- Half of a clamp that joins a cross brace to a landing leg on a drone. The other half is its mirror image across the parting plane.
- Datum: where the two tubes' axes cross; x along the brace, both axes in the parting plane.
- Leg: 28 mm tube, running through, 9.8° off square to the brace.
- Brace: 20 mm tube, starting 17 mm from the datum, with a 4.2 mm cross hole at 38 mm, square to the parting plane.
- Both tubes are aluminium, and must not be drilled further.
- Load: 300 N along the brace, either way, as a foot spreads on landing.
- It must go on with both tubes already in place.
- Sun, mud, spray; 1,600 of this hand a year.

Since the tubes are already in place, the clamp closes round them from two sides. At this volume a moulded half in glass-filled nylon suits: both half-round seats open toward the parting plane, so the tool needs no slides.

The seats match the tubes, 28 and 20 mm, under 3 mm walls. The leg's sleeve is 62 mm long and the branch reaches 48 mm. Each half stops 0.5 mm short of the parting plane, so the screws squeeze the tubes before the halves meet.

Two M4 screws sit in a flat web between leg and brace, one on each side of the brace, and press the half onto both. Friction alone might let the brace creep, so a third M4 goes through its cross hole, in a boss. There the plastic bears on 4 × 3.5 mm in each half: 150 N gives 11 MPa. The ends have 2° of draft.

CAD program (build123d, mm):

```python
"""Tee half."""

from functools import cache
from math import asin, cos, degrees, radians, sin, tan
from build123d import *

SKID_D = 28
SPLAY = 10
RAKE = 10.5
BRACE_D = 20
TEE_WALL, TEE_SLEEVE, TEE_BRANCH, TEE_SCREW, TEE_BOLT, CLAMP_GAP = 3, 62, 48, (24, 20), 38, 0.5
CUT = Mode.SUBTRACT
SIDES = (-1, 1)


def rod(at, along, d, length, mode=Mode.ADD):
    return add(Solid.make_cylinder(d / 2, length, Plane(at, z_dir=along)), mode=mode)


def figure(points, plane=Plane.XY):
    """A polygon as a sketch; a corner (x, y, r) is rounded."""
    points = list(points)
    if sum(a[0] * b[1] - b[0] * a[1] for a, b in zip(points, points[1:] + points[:1])) < 0:
        points.reverse()
    with BuildSketch(plane) as outline:
        Polygon(*[p[:2] for p in points], align=None)
        for p in points:
            if len(p) > 2 and p[2]:
                fillet(outline.vertices().sort_by_distance((p[0], p[1], 0))[0], p[2])
    return outline.sketch


X = Vector(1, 0, 0)
Z = Vector(0, 0, 1)
LEG_WAY = Vector(sin(radians(RAKE)), cos(radians(RAKE)) * sin(radians(SPLAY)), -cos(radians(RAKE)) * cos(radians(SPLAY)))
TEE_ANGLE = degrees(asin(LEG_WAY.Y))
TEE_BOSS = BRACE_D / 2 + TEE_WALL + 0.5


def tee_screws(hand):
    return [(TEE_SCREW[0] + y * tan(radians(TEE_ANGLE)), hand * y) for y in (-TEE_SCREW[1], TEE_SCREW[1])]


def tee_outside(hand):
    """Half of the clamp between leg and brace: x along the brace, the leg near y."""
    leg, lean = Vector(sin(radians(TEE_ANGLE)), hand * cos(radians(TEE_ANGLE)), 0), Z * tan(radians(2))
    with BuildPart() as tee:
        rod(leg * -TEE_SLEEVE, leg, SKID_D + 2 * TEE_WALL, 2 * TEE_SLEEVE)
        rod((0, 0, 0), X, BRACE_D + 2 * TEE_WALL, TEE_SLEEVE)
        low, high = (leg * (k * (TEE_SLEEVE / 2 - 2)) for k in SIDES)
        (xa, ya), (xb, yb) = tee_screws(hand)
        extrude(figure([(low.X, low.Y), (xa + 5, ya - hand * 8, 6), (TEE_BRANCH - 2, -hand * 10), (TEE_BRANCH - 2, hand * 10), (xb + 5, yb + hand * 8, 6), (high.X, high.Y)]), CLAMP_GAP + TEE_WALL)
        add(Solid.make_cone(5.2, 5, TEE_BOSS, Plane((TEE_BOLT, 0, 0))))
        for end, way in ((leg * TEE_SLEEVE / 2, leg), (leg * -TEE_SLEEVE / 2, -leg), (X * TEE_BRANCH, X)):
            split(bisect_by=Plane(end, z_dir=way + lean), keep=Keep.BOTTOM)
        split(bisect_by=Plane.XY.offset(CLAMP_GAP))
    return tee.part


def tee_hollows(hand):
    leg = Vector(sin(radians(TEE_ANGLE)), hand * cos(radians(TEE_ANGLE)), 0)
    return [Solid.make_cylinder(SKID_D / 2, 2 * TEE_SLEEVE, Plane(leg * -TEE_SLEEVE, z_dir=leg)), Solid.make_cylinder(BRACE_D / 2, TEE_SLEEVE, Plane.YZ)] + [
        Solid.make_cylinder(2.25, TEE_BOSS, Plane((x, y, 0))) for x, y in tee_screws(hand) + [(TEE_BOLT, 0)]]


def tee_half(hand):
    with BuildPart() as tee:
        add(tee_outside(hand))
        for hollow in tee_hollows(hand):
            add(hollow, mode=CUT)
    return tee.part


@cache
def make_tee_half():
    return tee_half(1)


result = make_tee_half()
```
